What we need is the support between the bike's seat post and its moulded plastic saddle.

Datum: the centre of the post's upper end, x forward. The post is a 25 mm tube in S355, cut at a slant so that your part lies flat on it. A 4 mm upright rib is welded under the nose along the middle line, from the post to x = 118.

The saddle is held by three M8 bolts from above, at (30, 24), (30, −24) and (132, 0), with 16 mm washers and nuts below. Under the saddle there is room from x = −40 to 165, up to 90 mm each side at the rear and 30 mm at the nose.

A 100 kg rider may put all 1,000 N on one sit bone, about 50 mm off the middle, or on the nose. Indoor use, 30,000 a year.

The plastic saddle can't carry a sit bone out at 50 mm by itself, so the steel has to reach there. I use a flat stamping in 5 mm S355, welded to post and rib and powder coated.

The rear is 104 mm wide, from x = −30 to 22, and so extends 52 mm to each side. A full 1,000 N at that edge bends it at the post's side: 1,000 x (52 − 12.5) / (52 x 5² / 6) = 182 MPa, about half of yield. At 4 mm it would be 285 MPa, too close for a load that comes back every ride.

Forward of that the outline narrows to 30 mm and runs to x = 148, under the nose. There the rib below gives the depth, so width isn't needed. The front bolt lies beyond the rib's tip, which leaves room for its washer.

The three holes are 9 mm, which gives the M8 bolts some freedom to meet the moulded saddle. Corner radii of 12 to 40 mm leave no sharp points under the cushion.

CAD program (OpenSCAD, mm):

```openscad
// Saddle plate. Welded on the post's end. It reaches under the sit bones and the nose.

$fn = 96;

M8_HOLE = 9;
SADDLE_T = 5;
SADDLE_BOLTS = [[30, -24], [30, 24], [132, 0]];
SADDLE_PLATE = [[-30, -52, 14], [22, -52, 20], [62, -22, 40], [148, -15, 12]];  // its right half
eps = 0.01;

// A whole outline from its half at -y.
function mirrored(side) = concat(
    side,
    [for (i = [len(side) - 1 : -1 : 0]) [side[i][0], -side[i][1], side[i][2]]]
);

function unit(v) = v / norm(v);

// Outline points from [x, y, radius] corners, each rounded by its own arc.
function rounded(corners) = [
    for (i = [0 : len(corners) - 1])
        let (
            n = len(corners),
            c = corners[i],
            before = corners[(i + n - 1) % n],
            after = corners[(i + 1) % n],
            p = [c[0], c[1]],
            radius = c[2],
            a = unit([before[0], before[1]] - p),
            b = unit([after[0], after[1]] - p),
            half = acos(a * b) / 2,
            inward = unit(a + b),
            centre = p + inward * radius / sin(half),
            middle = atan2(-inward[1], -inward[0]),
            sweep = (cross(a, b) < 0 ? 1 : -1) * (180 - 2 * half),
            steps = ceil($fn * abs(sweep) / 360)
        )
        for (k = [0 : steps])
            let (angle = middle + sweep * (k / steps - 0.5))
            centre + radius * [cos(angle), sin(angle)]
];

corners = mirrored(SADDLE_PLATE);

module plate() {
    linear_extrude(SADDLE_T)
        polygon(rounded(corners));
}

difference() {
    plate();
    for (p = SADDLE_BOLTS)
        translate([p[0], p[1], -eps])
            cylinder(d = M8_HOLE, h = SADDLE_T + 2 * eps);
}
```
